Air springs travel to garages with an open air fitting, and dirt in it would reach the valve and seals. Something must close the fitting until the mechanic connects the line.

- Fitting: a 4.1 mm bore made for a 4 mm tube, 16 mm deep to its stop, with a metal grip ring and a rubber seal inside. A 10 mm hexagon surrounds the mouth.
- Hold by the seal's friction through transport.
- Come out by a straight pull with bare or gloved fingers, without tools.
- Leave no scratches or crumbs in the seal.
- Be easy to see against black parts, so that nobody forgets it.
- Used once, then thrown away.
- 30,000 a year.

A throwaway plug should be cheap, soft on the seal and recyclable, so I mould it in white polypropylene, which shows up against black.

The stem is 3.9 mm in diameter, slightly under the tube's size. The seal should then hold it and the grip ring let it go by hand, which needs a trial in the real fitting. It is 14 mm long, so it reaches through the seal and stays 2 mm off the stop. Its end is chamfered to enter the rubber without cutting it.

The grip is 7.3 mm across and 12 mm long, enough for two fingers, with three low ribs of 7.9 mm against slipping. I core it out from its end to walls of 1 to 1.4 mm, which saves material and avoids sink marks. Round the grip, the mould's parting plane runs through the axis, so the ribs release freely. The stem is moulded in an undivided insert, shrinks free of it and is drawn out endwise, because a parting seam along it could scratch the seal and let dust past.

CAD program (CadQuery, mm):

```python
"""Shipping pin. Origin on the fitting's face; the stem sticks in the line's seal."""

import cadquery as cq

HEX_H = 4
SHIP_D, SHIP_L, SHIP_RIBS = 7.5, 12, (1.5, 5, 8.5)
TUBE = 4
TUBE_STOP = 12

r, stem, length = SHIP_D / 2, TUBE / 2 - 0.05, HEX_H + TUBE_STOP - 2
ribs = [point for z in SHIP_RIBS for point in ((r - 0.1, z - 0.9), (r + 0.2, z - 0.6), (r + 0.2, z + 0.6), (r - 0.1, z + 0.9))]

result = (
    cq.Workplane("XZ")
    .polyline([(0, -length), (stem - 0.5, -length), (stem, 1 - length), (stem, 0), (r - 0.1, 0), *ribs,
               (r - 0.1, SHIP_L), (r - 1.1, SHIP_L), (r - 1.5, 2), (0, 2)])
    .close()
    .revolve(360, (0, 0, 0), (0, 1, 0))
    .faces(">Z").edges().fillet(0.3)
    # floor of the bore
    .edges(cq.selectors.BoxSelector((-3, -3, 1.5), (3, 3, 2.5), boundingbox=True)).fillet(0.8)
)
```
